One bearing support is wanted for a tilting cartridge holder, 200 a year. Take x from its inner face, which faces the holder; y and z are the instrument's.

The pivot is at y 136, z 350: a hollow 10 mm shaft that enters 6.35 mm, in a flanged bush (12 mm outside, 7.5 long including its 1 mm flange). Twelve thin cores come out of the shaft. They must turn backward, protected and within reach for threading, into an 8 mm wide slot in the deck at x 12.5.

The deck has its front edge at y 168 and its top at z 357. It has M4 threads at x 4, y 176 and 189, and between them at y 182.5 a slot for a 3 mm dowel that fixes only x.

The holder stops against a 4 mm pin at y 151, z 356. In use the support is pulled up with 225 N at y 146, at drive stall 405 N. Stay behind y 124 and within x 25.

The support hooks over the deck: its upright face meets the front edge and squares it, its foot lies on top, and a pressed dowel fixes it sideways. I mill it from 6061-T6 and anodise it black.

The foot is 10 mm thick. A 5 mm relief in the inner corner lets both faces seat but leaves 7.5 mm of height there. With 225 N acting 22 mm ahead, that section sees 28 MPa, and 50 at stall.

The leads set the width of 19 mm. The bush takes the first 6.5 mm. Behind it a 13 mm chamber lets the cores turn, and an 8.1 mm bore, which takes a lining tube, leads them back into the deck's slot. The chamber is open at the outer end for threading. A 15 mm seat with a circlip groove then takes a cap.

The nose is rounded at 10 mm about the pivot, which leaves 3.5 mm round the chamber. The stop pin's hole is 7 mm deep.

CAD program (CadQuery, mm):

```python
"""Right lug."""

import cadquery as cq

CLEAR = {3: 3.4, 4: 4.5, 5: 5.5}  # ISO 273 clearance holes
TIGHT = 0.02
LEAD_IN = 0.4
GLUE = 0.1  # play of a glued seat
SMALL_DOWEL_D = 3
WALL_Y = 168
DECK_Z0, DECK_T = 345, 12
DECK_Z1 = DECK_Z0 + DECK_T
LEAD_SLEEVE = (7, 8)
PIVOT_Y = 136
PIVOT_Z = 350
HUMP_R = 10
BLOCK_Z1 = 354
HOLLOW_D = 10
LEAD_BORE = LEAD_SLEEVE[1] + GLUE
BUSH_WALL = 1
BUSH_L = 7.5
BUSH_T = 1
RIGHT_BUSH_OD = HOLLOW_D + 2 * BUSH_WALL
LUG_RIGHT_T = 19
LUG_Y1 = 196
LUG_TOP = 367
LUG_SCREW_YS = (176, 189)
LUG_SCREW_IN = 4
LUG_ROOM_D, LUG_CAP_D, LUG_CAP_T, LUG_CAP_IN, CAP_GROOVE = 13, 15, 1, 3, (15.7, 1.1)  # DIN 472 for a 15 bore
LUG_DUCT_IN = 11.3
LUG_DOWEL_Y = sum(LUG_SCREW_YS) / 2
STOP_D, STOP_Y = 4, 151
STOP_Z = BLOCK_Z1 + STOP_D / 2


def seated(body, plane, point, d, depth):
    """A bore that fits, with its lead-in."""
    return body.copyWorkplane(plane).pushPoints([point]).cskHole(d, d + 2 * LEAD_IN, 90, depth)


def lug(thickness, screw_x):
    """A support of the block, from x = 0 to its thickness. The deck's edge squares it and places it in depth; a dowel in a slot places it sideways."""
    nose, low, high = PIVOT_Y - HUMP_R, PIVOT_Z - HUMP_R, PIVOT_Z + HUMP_R
    body = (
        cq.Workplane("YZ")
        .moveTo(PIVOT_Y, low)
        .threePointArc((nose, PIVOT_Z), (PIVOT_Y, high))
        .lineTo(STOP_Y, high)
        .lineTo(WALL_Y - 4, LUG_TOP)
        .lineTo(LUG_Y1, LUG_TOP)
        .lineTo(LUG_Y1, DECK_Z1)
        .lineTo(WALL_Y, DECK_Z1)
        .lineTo(WALL_Y, low)
        .close()
        .extrude(thickness)
    )
    for y, z, r in [(STOP_Y, high, 10), (WALL_Y - 4, LUG_TOP, 5), (LUG_Y1, LUG_TOP, 2)]:
        body = body.edges(cq.selectors.NearestToPointSelector((thickness / 2, y, z))).fillet(r)

    left = cq.Workplane("ZY")
    top = cq.Workplane("XY", origin=(0, 0, LUG_TOP))
    body = body.copyWorkplane(left).pushPoints([(DECK_Z1, WALL_Y)]).hole(5, thickness)  # corner relief
    body = (
        body.copyWorkplane(top)
        .pushPoints([(screw_x, y) for y in LUG_SCREW_YS])
        .hole(CLEAR[4], LUG_TOP - DECK_Z1)
    )
    return seated(body, top, (screw_x, LUG_DOWEL_Y), SMALL_DOWEL_D - TIGHT, LUG_TOP - DECK_Z1)


left = cq.Workplane("ZY")
outside = cq.Workplane("YZ", origin=(LUG_RIGHT_T, 0, 0))
groove = cq.Workplane("ZY", origin=(LUG_RIGHT_T - LUG_CAP_IN + LUG_CAP_T, 0, 0))
wall = cq.Workplane("ZX", origin=(0, WALL_Y, 0))

right = lug(LUG_RIGHT_T, LUG_SCREW_IN)
right = seated(right, left, (PIVOT_Z, PIVOT_Y), RIGHT_BUSH_OD, LUG_RIGHT_T)
right = seated(right, left, (STOP_Z, STOP_Y), STOP_D - TIGHT, 7)
right = (
    right.copyWorkplane(outside)
    .pushPoints([(PIVOT_Y, PIVOT_Z)])
    .hole(LUG_ROOM_D, LUG_RIGHT_T - BUSH_L + BUSH_T)  # the leads turn here
)
right = right.copyWorkplane(outside).pushPoints([(PIVOT_Y, PIVOT_Z)]).hole(LUG_CAP_D, LUG_CAP_IN)
right = right.copyWorkplane(groove).pushPoints([(PIVOT_Z, PIVOT_Y)]).hole(*CAP_GROOVE)
right = right.copyWorkplane(wall).pushPoints([(PIVOT_Z, LUG_DUCT_IN)]).hole(LEAD_BORE, WALL_Y - PIVOT_Y)

result = right
```
